- The face to which a moulding robot's grippers are bolted. 150 a year.
- Tool side, to ISO 9409-1-50-4-M6: four M6 threads on a 50 mm circle, a 31.5 mm H7 recess, and a 6 mm pin at 25 mm radius, lowest when the wrist is at zero.
- Datum: the rear face, on the roll axis. It seats on a reducer's output ring, 62 mm outside and 42 mm inside, with eight M3 threads 8 mm deep on a 54 mm circle.
- The reducer's grease room lies open behind the plate and must be closed by it.
- The tool face lies 10 mm ahead of the datum.
- Loads: 29 N·m about the axis, and 10 kg held 100 mm ahead of the face while accelerating upward at 15 m/s².
- Grippers are changed often.

Because the plate is also the lid of a grease room, nothing may go through its centre. The 31.5 mm recess is 6 mm deep, and the small hole in its floor is blind. The M6 and pin holes do go through, but they end against the solid reducer ring. Left bare, the joint would let grease creep past the spigot, which has 0.04 mm of play, to the M6 holes, which begin only 0.35 mm outside the ring's bore. So spigot and bore are wiped free of grease when the plate is fitted, and the spigot gets a thin coat of anaerobic flange sealant all round. The rear face gets none, because its friction carries the roll torque.

A spigot 3 mm long fits the ring's 42 mm bore and centres the plate. Eight M3 screws hold it, counterbored to leave 6 mm under their heads. The payload's 10 x 24.8 x 0.11 = 27 N·m at the rear face pulls the worst one with about 250 N, and the roll torque asks 134 N of friction at each.

The plate is 76 mm across and 10 mm thick, turned from 6061-T6. Holes and four radial slots, 2 mm deep, are milled; the pin is pressed in at the lowest slot. The rims are chamfered for handling.

Threads in bare aluminium would wear, since grippers are changed often. So the four M6 holes are tapped right through for steel wire thread inserts M6, 9 mm long, whose outer thread is 7.3 mm across. The inserts sit 0.5 mm below the tool face, which leaves 0.5 mm behind them, and their tangs are broken off and taken out before the plate is fitted. The gripper's screws may reach 9 mm into the plate at most: one that reaches beyond 10 mm presses on the reducer ring and can tear the plate off its M3 screws. "M6: 9 MAX" is therefore laser-marked on the plate's rim, and the robot's manual must say so too.

The part in build123d (millimetres):

```python
"""Tool plate."""

from functools import cache
from types import SimpleNamespace
from build123d import *

TOOL_D = 76
TOOL_BACK = 75
TOOL_FACE = 85
TOOL_CIRCLE = 50
TOOL_RECESS = 6
TOOL_INSERT = 7.3  # outer diameter of the thread that takes a wire insert M6
ROLL_UNIT = SimpleNamespace(d=80, face=56, bolts=73, out_d=62, out=(56.5, TOOL_BACK), out_bolts=54, out_thread=3, out_count=8, bore=42, wave=(57, 63))  # size 17
PRESS_FIT = -0.02
CLEAR = {3: 3.4, 4: 4.5, 5: 5.5, 6: 6.6, 8: 9, 10: 11}
COUNTERBORE = {3: 6.5, 4: 8, 5: 10, 6: 11, 8: 15, 10: 18}


def bolt_circle(d, count, start=0, z=0):
    return [Rot(0, 0, start + 360 * k / count) * Pos(d / 2, 0, z) for k in range(count)]


TOOL_HOLES = bolt_circle(ROLL_UNIT.out_bolts, ROLL_UNIT.out_count, 180 / ROLL_UNIT.out_count, TOOL_BACK)
TOOL_PIN, SLOT_DEPTH, TOOL_GRIP = Pos(0, -TOOL_CIRCLE / 2, TOOL_BACK), 2, 6
CUT = Mode.SUBTRACT


def disc(d, z0, z1, mode=Mode.ADD):
    with Locations((0, 0, (z0 + z1) / 2)):
        Cylinder(d / 2, abs(z1 - z0), mode=mode)


def outline(points, plane=Plane.XY):
    """A sketch through corners (u, v), or (u, v, radius) where they are rounded."""
    turn = sum(a[0] * b[1] - b[0] * a[1] for a, b in zip(points, points[1:] + points[:1]))
    with BuildSketch() as sketch:
        Polygon(*[p[:2] for p in (points if turn > 0 else points[::-1])], align=None)
        for u, v, radius in (p for p in points if len(p) > 2):
            fillet(sketch.vertices().sort_by_distance((u, v, 0))[0], radius)
    return plane * sketch.sketch


def turned(points, mode=Mode.ADD):
    """A body of revolution about z through corners (diameter, z)."""
    revolve(outline([(p[0] / 2, *p[1:]) for p in points], Plane.XZ), Axis.Z, mode=mode)


def drilled(places, d, z0, z1):
    with Locations(*places):
        disc(d, z0, z1, CUT)


def blind(places, d, depth, core=None, deeper=0):
    """A hole into the joint face that ends in the drill's point."""
    core = core or d
    with BuildPart() as hole:
        turned([(0, 0), (d, 0), (d, -depth), *([(core, -depth)] if core < d else []), *([(core, -depth - deeper)] if deeper else []), (0, -depth - deeper - 0.18 * core)])
    with Locations(*places):
        add(hole.part, mode=CUT)


def counterbored(places, d, grip, top):
    drilled(places, CLEAR[d], 0, top)
    drilled(places, COUNTERBORE[d], grip, top)


def lead_in(part, *rims, size=0.3):
    """Chamfers the circular edges about z that are given as (diameter, z)."""
    edges = [e for e in part.edges().filter_by(GeomType.CIRCLE) for d, z in rims if abs(2 * e.radius - d) < 0.06 and (e.arc_center - Vector(0, 0, z)).length < 0.01]
    chamfer(edges, size)


@cache
def make_tool_plate():
    """Recess, threads and the pin's place as on a flange ISO 9409-1-50-4-M6. The pin stands in the lowest of four radial slots, and enters the tool's hole of 6 H7. The rear face lies at z = 75, with z along the roll axis toward the tool and -y down."""
    with BuildPart() as part:
        disc(TOOL_D, TOOL_BACK, TOOL_FACE)
        disc(ROLL_UNIT.bore - 0.04, TOOL_BACK - 3, TOOL_BACK)
        disc(31.5, TOOL_FACE - TOOL_RECESS, TOOL_FACE, CUT)
        blind([Pos(0, 0, TOOL_FACE - TOOL_RECESS)], 5, 4)  # the plate is the lid of the roll reducer's grease room
        lead_in(part, (TOOL_D, TOOL_FACE), (TOOL_D, TOOL_BACK), size=1)
        lead_in(part, (31.5, TOOL_FACE), (ROLL_UNIT.bore, TOOL_BACK - 3), size=0.5)
        with BuildSketch(Plane.XY.offset(TOOL_FACE)):
            with PolarLocations(25.5, 4):
                SlotCenterToCenter(8, 7)
        extrude(amount=-SLOT_DEPTH, mode=CUT)
        counterbored(TOOL_HOLES, 3, TOOL_GRIP, TOOL_FACE - TOOL_BACK)
        drilled([TOOL_PIN], 6 + PRESS_FIT, 0, TOOL_FACE - TOOL_BACK)
        drilled(bolt_circle(TOOL_CIRCLE, 4, 45), TOOL_INSERT, TOOL_BACK, TOOL_FACE)  # open to the reducer's ring, so screws may reach 9 deep at most
    return part.part


result = make_tool_plate()
```
